This panel closes the back of a mains-powered workshop heater and carries its cable entries. Heights z are from the bench, y from the centreline, depths forward from the panel's outer face.

- Cover inside: sides y ±83.8, roof z 212.8, shoulders from (±52.5, 212.8) to (±83.8, 179.5).
- Cover screws, M4, 9 deep: each side at z 33 and 98; one in the roof at y 0.
- Base underside z 13.2; M4 screws 15.5 deep at y ±39 and ±67.
- Inner deck: M4 at (±61, 110.8).
- Holes: 16.2 at (50, 140), 20.2 at (-6, 148), 12.2 at (-37, 148), 12.5 at (0, 178); M4 studs at (18, 145), (-36, 178), (-58, 145); switch 22 wide, 28.5 high at (40, 178).
- Cooling air leaves below z 99; no 12 mm finger may enter.
- Lifting puts 170 N on the cover screws.
- Earthed; dry workshop; 3,000 a year.

Everything around this panel is screwed to it, so I make it a shallow tray: 1.2 mm DC01, punched, folded and powder coated, with the earth points left bare. Two side flanges and a 102 mm top flange meet the cover, and a sole runs under the base. The outline follows the cover's shoulders with 0.3 mm to spare, and steps in to y ±80.5 where the side flanges fold.

The five cover screws need threads that last. Bare sheet gives 1.2 mm, under two turns of M4, so I draw collars 1.3 mm high and get 2.5 mm, three and a half turns. The four side screws share the 170 N lift at about 43 N each.

For the air I press five louvres, 84 mm long at a pitch of 12, all below the deck. Their mouths open 2.8 mm and face down, which keeps fingers out and lets falling dirt pass by.

The part in build123d (millimetres):

```python
"""Rear panel.

x runs rearward from the cover's front edge: the panel's outer face is at x 282.5, and a depth d lies at x 282.5 - d.
y is from the centreline, positive to the right as seen from behind; z is from the bench.
"""

import functools
import math
from build123d import *

UP = (Align.CENTER, Align.CENTER, Align.MIN)
SIDES = (-1, 1)
CLEAR = {3: 3.4, 4: 4.5, 5: 5.5}  # ISO 273 medium
STANDOFF_H = 10
SHEET, BEND_R = 1.2, 1.2
COLLAR_H = 1.3  # drawn collar, tapped M4
LOUVRE_L, LOUVRE_W, LOUVRE_H, LOUVRE_PITCH = 84, 7, 4, 12  # the tool mitres their rounded ends
CASE_L, CASE_W, CASE_TOP, FOOT_H = 283, 170, 214, 12
ROOF_W, SHOULDER_Z = 106, 180
WALL_Y, CEILING = CASE_W / 2 - SHEET, CASE_TOP - SHEET
SIDE_SCREW_IN, SIDE_SCREW_Z = 9.5, (33, 98)
SIDE_SCREW_X = (SIDE_SCREW_IN, CASE_L - SIDE_SCREW_IN)
TOP_SCREW_X = (53.5, CASE_L - SIDE_SCREW_IN)
PANEL_IN, PANEL_GAP = 0.5, 0.3
REAR_X = CASE_L - PANEL_IN
SOLE_L, SIDE_FLANGE_L, SIDE_FLANGE_Z = 26, 16, 16  # flanges under the base and inside the cover
RELIEF_Y, RELIEF_W, TOP_FLANGE_W = 80.5, 1.5, 102
REAR_FLANGE_TOP = 170
END_LOUVRE_Z, END_LOUVRES = 77.5, 5
BASE_Z = FOOT_H + SHEET
FOOT_IN = 16
FOOT_Y = 67
SOLE_SCREW_Y = 48, 39  # front panel, rear panel
FEET = [(x, s * FOOT_Y) for x in (FOOT_IN, CASE_L - FOOT_IN) for s in SIDES]
SOLE_SCREWS = [(x, s * y) for x, y in zip((FOOT_IN, CASE_L - FOOT_IN), SOLE_SCREW_Y) for s in SIDES]
MAINS_SWITCH = dict(rim=(31, 25, 2.2), cut=(28.5, 22), depth=17, tilt=8, tab=(6.3, 9), tabs=[(0, -5.5), (0, 5.5), (10, -5.5), (10, 5.5)])
SWITCH_AT = (40, 178)
FUSE_AT = (0, 178)
FUSE_HOLE = 12.5
EARTH_STUDS = EARTH_AT, BOND_AT, SCREEN_AT = (18, 145), (-36, 178), (-58, 145)  # for the cord's earth, the socket's and the tank cable's screen
CORD_AT, TANK_AT, SIGNAL_AT, GLAND_PLAY = (50, 140), (-6, 148), (-37, 148), 0.2
M20_GLAND = dict(thread=20, tail=8, flats=25, high=27, hexagon_top=6.5, nut=(26, 6), takes="7 to 13", grams=(12.8, 2))  # EN 62444 M20 x 1.5
M16_GLAND = dict(thread=16, tail=7, flats=19, high=23, hexagon_top=5.5, nut=(22, 5), takes="4.5 to 10", grams=(6.4, 1.3))  # EN 62444 M16 x 1.5
M12_GLAND = dict(thread=12, tail=7, flats=15, high=21, hexagon_top=5, nut=(18, 5), takes="3.5 to 7", grams=(3.9, 1))  # EN 62444 M12 x 1.5
GLANDS = {"Cord": (CORD_AT, M16_GLAND), "Tank": (TANK_AT, M20_GLAND), "Signal": (SIGNAL_AT, M12_GLAND)}
BOARD_T = 1.6
POWER_Z = BASE_Z + STANDOFF_H
SINK_GAP = 3
SINK_H = 72
POWER_TOP = POWER_Z + BOARD_T
SINK_Z = POWER_TOP + SINK_GAP
DECK_Z = SINK_Z + SINK_H
DECK_SCREWS = [(s * 61, DECK_Z + 11) for s in SIDES]


def seat(at, way, x=None):
    """A place whose z points along way."""
    return Plane(origin=at, x_dir=x, z_dir=way).location


def column(top, way, count):
    """The places of louvres that open downward."""
    return [seat(top, way, Vector(0, 0, 1).cross(Vector(way))) * Pos(0, -k * LOUVRE_PITCH) for k in range(count)]


BACK = seat((REAR_X, 0, 0), (1, 0, 0), (0, 1, 0))
SWITCH_SEAT = BACK * Pos(*SWITCH_AT) * Rot(0, 0, 90)
BEHIND = Pos(0, 0, -SHEET) * Rot(180, 0, 0)  # from a sheet's outer face to its inner one
COVER_SEATS = [[seat((x, s * CASE_W / 2, z), (0, s, 0)) for s in SIDES for z in SIDE_SCREW_Z] + [Pos(top, 0, CASE_TOP)] for x, top in zip(SIDE_SCREW_X, TOP_SCREW_X)]  # front, rear
FRONT_LOUVRES, REAR_LOUVRES = (column((x, 0, END_LOUVRE_Z), (s, 0, 0), END_LOUVRES) for x, s in zip((PANEL_IN, REAR_X), SIDES))
FRONT_COLLARS, REAR_COLLARS = ([place * Pos(0, 0, -SHEET) * BEHIND for place in row] for row in COVER_SEATS)


def folded(*corners):
    """The section of a folded sheet; the corners of its outer face run anticlockwise."""
    at, *rest = map(Vector, corners)
    with BuildSketch(mode=Mode.PRIVATE) as section:
        with BuildLine():
            for corner, onward in zip(rest, rest[1:]):
                before, after = (corner - at).normalized(), (onward - corner).normalized()
                setback = (BEND_R + SHEET) * math.tan(math.radians(before.get_angle(after) / 2))
                Line(at, corner - before * setback)
                at = corner + after * setback
                TangentArc(corner - before * setback, at, tangent=before)
            Line(at, rest[-1])
            offset(amount=SHEET, side=Side.LEFT)
        make_face()
    return section.sketch


@functools.cache
def hood():
    """A louvre's outside: open at -y, falling to the other three sides."""
    with BuildPart(mode=Mode.PRIVATE) as form:
        with BuildSketch(Plane.YZ):
            Polygon((-LOUVRE_W / 2, 0), (LOUVRE_W / 2, 0), (-LOUVRE_W / 2, LOUVRE_H), align=None)
        extrude(amount=LOUVRE_L / 2, both=True)
        with BuildSketch(Plane.XZ):
            Trapezoid(LOUVRE_L, LOUVRE_H, 45, align=(Align.CENTER, Align.MIN))
        extrude(amount=LOUVRE_W, both=True, mode=Mode.INTERSECT)
    return form.part


def lance(form, places):
    """Louvres, pushed out of the sheet."""
    add([place * form for place in places])
    add([place * Pos(0, 0, -SHEET) * form for place in places], mode=Mode.SUBTRACT)


def pierce(places, d):
    """Holes through one thickness of sheet."""
    with Locations(*places):
        Cylinder(d / 2, 2 * (SHEET + COLLAR_H), mode=Mode.SUBTRACT)


def collars(places):
    """Drawn collars, tapped M4, that stand on the given places."""
    with Locations(*places):
        Cylinder((4 + SHEET) / 2, COLLAR_H, align=UP)
    pierce(places, 4)


def panel_outline(flange_top):
    """An end panel seen along x: it follows the cover, and steps in where flanges are folded from it."""
    rise = (CASE_TOP - SHOULDER_Z) / ((CASE_W - ROOF_W) / 2)
    edge, shoulder, neck = WALL_Y - PANEL_GAP, SHOULDER_Z - 2 * PANEL_GAP, CEILING - BEND_R - 1.5 * SHEET
    with BuildSketch(mode=Mode.PRIVATE) as outline:
        Polygon((0, FOOT_H), (RELIEF_Y, FOOT_H), (RELIEF_Y, flange_top + RELIEF_W), (edge, flange_top + RELIEF_W), (edge, shoulder), (edge - (neck - shoulder) / rise, neck),
                (TOP_FLANGE_W / 2, neck), (TOP_FLANGE_W / 2, CEILING), (0, CEILING), align=None)
        mirror(about=Plane.YZ)
    return Plane.YZ * outline.sketch


def side_flanges(face_x, tip_x, top):
    """The two flanges of an end panel that the cover is screwed to."""
    for s in SIDES:
        corners = [(tip_x, s * WALL_Y), (face_x, s * WALL_Y), (face_x, s * RELIEF_Y)]
        extrude(Pos(0, 0, SIDE_FLANGE_Z) * folded(*corners[::s if tip_x > face_x else -s]), amount=top - SIDE_FLANGE_Z, dir=(0, 0, 1))


section = folded((CASE_L - SOLE_L, FOOT_H), (REAR_X, FOOT_H), (REAR_X, CEILING), (CASE_L - SIDE_FLANGE_L, CEILING))
with BuildPart() as panel:
    extrude(Plane.XZ * section, amount=WALL_Y, both=True)
    extrude(panel_outline(REAR_FLANGE_TOP), amount=CASE_L, dir=(1, 0, 0), mode=Mode.INTERSECT)
    side_flanges(REAR_X, CASE_L - SIDE_FLANGE_L, REAR_FLANGE_TOP)
    collars(REAR_COLLARS)
    lance(hood(), REAR_LOUVRES)
    pierce([BACK * Pos(*at) for at in DECK_SCREWS] + [(x, y, FOOT_H) for x, y in FEET[2:] + SOLE_SCREWS[2:]], CLEAR[4])
    for at, d in [(at, size["thread"] + GLAND_PLAY) for at, size in GLANDS.values()] + [(at, 4) for at in EARTH_STUDS] + [(FUSE_AT, FUSE_HOLE)]:
        pierce([BACK * Pos(*at)], d)
    with Locations(SWITCH_SEAT):
        Box(*MAINS_SWITCH["cut"], 4 * SHEET, mode=Mode.SUBTRACT)

result = panel.part
```
